The top edge and sides of a low robot need a coloured cover in two equal halves, 600 a year. Tooling money is short and the shape may change.

Datum: robot centre and floor.
- Body: 940 x 750 mm with arched ends. A turning deck's underside is at 280 mm.
- A lift rises through the middle: 260 mm forward, 198 mm aft, 232 mm to each side.
- Black end covers, 932 x 743 mm over all, reach up to 244 mm; lap them by at least 10 mm.
- The side must be covered down to 30 mm, over the wheel. At the foot, bumpers start 205 mm fore and aft.
- Four headed studs per half, with 6 mm necks 3.5 mm high from 270 mm up: 170 mm fore and aft at 300 mm out, and 350 mm fore and aft at 45 mm out.
- M5 threads 150 mm fore and aft, at 38 mm height, in faces 376 mm out.
- A black 170 x 60 mm panel shows at 195 mm height.
- Each half must come off with the deck down.

With the deck down there is no room to lift this cover, so it has to leave sideways. Four 8 mm slots run across the robot and slide onto the stud necks. The side pair opens into the lift's opening and the end pair at the seam. Their mouths widen to 20 mm, so they find the studs unseen. Two M5 screws at the foot then lock the half.

Vacuum-formed 3 mm ABS needs one cheap tool, and since the halves are equal, both come from it. The side panel leans out 1.1 degrees to leave that tool.

The top lies at 273 mm, 7 mm under the deck. The opening is 570 x 490 mm, which clears the lift by 13 mm or more. The band ends at 232 mm and laps the end covers by 12 mm.

The side panel narrows from 494 mm at the band to 380 mm at the foot, between the bumpers. Each half stops 0.3 mm short of the centre line, and a routed window takes the black panel.

The model, in CadQuery:

```python
"""Shoulder cover."""

import math
import cadquery as cq

LENGTH, WIDTH, HEIGHT = 940, 750, 290
END_R, CORNER_R = 600, 140
SKIN_T = 3  # formed ABS
SEAM = 0.6
BAND_Z, CREASE_Z, SHOULDER_Z = 232, 243, 273
SLOPE_END, SLOPE_SIDE, SLOPE_CORNER = 28, 19, 36  # how far the shoulder draws in at the ends and sides, and how much its corner radius shrinks
SHOULDER_ROWS = [(0, 0), (4.5, 0.02), (9, 0.1), (16.5, 0.3), (23.5, 0.55), (27.3, 0.72), (29.4, 0.87), (30, 1)]  # height over the crease, share of the slope
PANEL_Z, PANEL_LOW, PANEL_HIGH, PANEL_R = 30, 190, 247, 22
PANEL_DRAFT = 1.1  # the side panels lean out to leave the forming tool
INSET_L = 170
INSET_H = 60
INSET_Z = 195
INSET_R = 4
HATCH_L, HATCH_W, HATCH_R = 570, 490, 40  # the lift rises through it in its skirt
FENDER_STUD, TRAY_STUD = (170, 300), (350, 45)  # the shoulder slides onto these studs, so it comes off with the deck down
STUD_SLOT, STUD_MOUTH, STUD_MOUTH_L = 8, 20, 24
SCREW_BLOCK, PANEL_SCREW_X = 16, 150  # two yellow screws at the foot of each side panel free the shoulder
CLEARANCE = 25
BASE_T = 5
FLOOR_Z = CLEARANCE + BASE_T
FREE = {3: 3.4, 4: 4.5, 5: 5.5, 6: 6.6, 8: 9}  # clearance holes
SIDES = (1, -1)  # left, right


def polar(r, angle):
    return r * math.cos(math.radians(angle)), r * math.sin(math.radians(angle))


def corner_of(length, width, end_r, corner_r):
    """Centre of a plan's corner, and the angle at which the corner meets the end arc."""
    y, end_x = width / 2 - corner_r, length / 2 - end_r
    x = end_x + math.sqrt((end_r - corner_r) ** 2 - y ** 2)
    return x, y, math.degrees(math.atan2(y, x - end_x))


def plan(length, width, end_r, corner_r, z=0):
    """Straight sides, arched ends, round corners."""
    x, y, angle = corner_of(length, width, end_r, corner_r)
    outline = cq.Workplane("XY", origin=(0, 0, z)).moveTo(-x, -width / 2)
    for k, turn in ((1, 0), (-1, 180)):
        outline = outline.lineTo(k * x, -k * width / 2)
        for cx, cy, r, start, end in (
            (k * x, -k * y, corner_r, turn - 90, turn - angle),
            (k * (length / 2 - end_r), 0, end_r, turn - angle, turn + angle),
            (k * x, k * y, corner_r, turn + angle, turn + 90),
        ):
            (mx, my), (ex, ey) = polar(r, (start + end) / 2), polar(r, end)
            outline = outline.threePointArc((cx + mx, cy + my), (cx + ex, cy + ey))
    return outline.close().val()


def flare(z):
    """How far a side panel stands out at this height."""
    return (CREASE_Z - z) * math.tan(math.radians(PANEL_DRAFT))


def body_plan(inset, z):
    return plan(LENGTH - 2 * inset, WIDTH - 2 * inset, END_R - inset, CORNER_R - inset, z)


def shoulder_form(inset, bottom):
    """The solid that the yellow skin encloses, inset from its outside."""
    sections, last = [], len(SHOULDER_ROWS) - 1
    for k, (height, share) in enumerate(SHOULDER_ROWS):
        below, above = SHOULDER_ROWS[max(k - 1, 0)], SHOULDER_ROWS[min(k + 1, last)]
        leans = [math.atan2((above[1] - below[1]) * slope, above[0] - below[0]) if 0 < k < last else math.pi / 2 * (k == last) for slope in (SLOPE_END, SLOPE_SIDE)]
        drop = math.sin(sum(leans) / 2)
        end, side = [share * slope + (inset * (1 - math.sin(lean) * drop) / math.cos(lean) if k < last else 0) for slope, lean in zip((SLOPE_END, SLOPE_SIDE), leans)]
        sections.append(plan(LENGTH - 2 * end, WIDTH - 2 * side, END_R - side, CORNER_R - side - share * (SLOPE_CORNER - SLOPE_SIDE), CREASE_Z + height - inset * drop))
    shoulder = cq.Solid.makeLoft(sections)
    body = cq.Solid.makeLoft([body_plan(inset - flare(bottom), bottom), body_plan(inset, CREASE_Z)], True)
    return cq.Workplane(obj=shoulder).union(cq.Workplane(obj=body))


def shoulder_side():
    """Band and side panel, seen from the side."""
    return (
        cq.Workplane("XZ", origin=(0, -SEAM / 2, 0))
        .polyline([(-PANEL_LOW, PANEL_Z), (PANEL_LOW, PANEL_Z), (PANEL_HIGH, BAND_Z), (LENGTH, BAND_Z), (LENGTH, HEIGHT), (-LENGTH, HEIGHT), (-LENGTH, BAND_Z), (-PANEL_HIGH, BAND_Z)])
        .close()
        .extrude(WIDTH)
        .edges("|Y")
        .filter(lambda e: abs(abs(e.Center().x) - PANEL_HIGH) < 0.01)
        .fillet(PANEL_R)
    )


STUD_SLOTS = [(k * x, mouth, -y) for (x, y), mouth in ((FENDER_STUD, -HATCH_W / 2), (TRAY_STUD, 0)) for k in SIDES]  # x, and y of the mouth and of the end
MOUTH_SPREAD = (STUD_MOUTH - STUD_SLOT) / 2
PANEL_SCREW_Z = FLOOR_Z + SCREW_BLOCK / 2 + (SKIN_T + SCREW_BLOCK) * math.sin(math.radians(PANEL_DRAFT))
PANEL_OUT = (0, -math.cos(math.radians(PANEL_DRAFT)), math.sin(math.radians(PANEL_DRAFT)))  # square to the leaning panel
PANEL_SCREWS = [cq.Plane((k * PANEL_SCREW_X, -WIDTH / 2 - flare(PANEL_SCREW_Z), PANEL_SCREW_Z), (1, 0, 0), PANEL_OUT) for k in SIDES]

cover = shoulder_form(0, PANEL_Z - SKIN_T).cut(shoulder_form(SKIN_T, 0)).intersect(shoulder_side())

inset = cq.Workplane("XZ").center(0, INSET_Z).rect(INSET_L, INSET_H).extrude(WIDTH).edges("|Y").fillet(INSET_R)
hatch = (
    cq.Workplane("XY", origin=(0, 0, SHOULDER_Z))
    .rect(HATCH_L, HATCH_W)
    .extrude(2 * SKIN_T, both=True)
    .edges("|Z")
    .fillet(HATCH_R)
)
cover = cover.cut(inset).cut(hatch)

for x, mouth, end in STUD_SLOTS:
    slot = (
        cq.Workplane("XY", origin=(x, (mouth + end) / 2, SHOULDER_Z))
        .slot2D(mouth - end + STUD_SLOT, STUD_SLOT, 90)
        .extrude(2 * SKIN_T, both=True)
    )
    funnel = (
        cq.Workplane("XY", origin=(x, mouth, SHOULDER_Z))
        .polyline([(MOUTH_SPREAD, 0), (-MOUTH_SPREAD, 0), (0, -STUD_MOUTH_L)])
        .close()
        .offset2D(STUD_SLOT / 2)
        .extrude(2 * SKIN_T, both=True)
    )
    cover = cover.cut(slot).cut(funnel)

for place in PANEL_SCREWS:
    cover = cover.cut(cq.Workplane(place).workplane(offset=1).circle(FREE[5] / 2).extrude(-2 * SKIN_T))

result = cover
```
